A capacitor stands on an earthed chassis, while its metal case may be at up to 75 V to earth. This part insulates the underside of the case.

The case is 35 mm across with a 1.2 mm corner radius, so its flat floor is 32.6 mm across. A shrunk film jacket turns in under the floor to a 26 mm opening and traps the part against it; nothing else will hold it. Keep it under 0.5 mm thick, so that the jacket closes neatly. It sees up to 85 °C and no load beyond the unit's own weight. Quantity: 200,000 a year, at the lowest cost you can manage.

The jacket leaves a 26 mm window of bare metal, and this part closes it. A plain disc is enough: no holes, tabs or adhesive, since the jacket traps its edge.

It is 32.6 mm across, the full flat of the floor. The jacket therefore overlaps it by 3.3 mm all round, and its edge does not ride up the corner radius. Polypropylene film insulates well and stands 85 °C at this light load. At 0.3 mm it is stiff enough to lie flat while the jacket shrinks, and stays inside the 0.5 mm allowed.

A steel-rule die cuts the plain outline from film. The die is cheap, which suits the cost aim better than a moulding tool.

The model, in CadQuery:

```python
"""Base disc."""

import cadquery as cq

CAN_D = 35
CORNER_R = 1.2
DISC_T = 0.3
DISC_D = CAN_D - 2 * CORNER_R

disc = cq.Workplane("XY").circle(DISC_D / 2).extrude(DISC_T)

result = disc
```
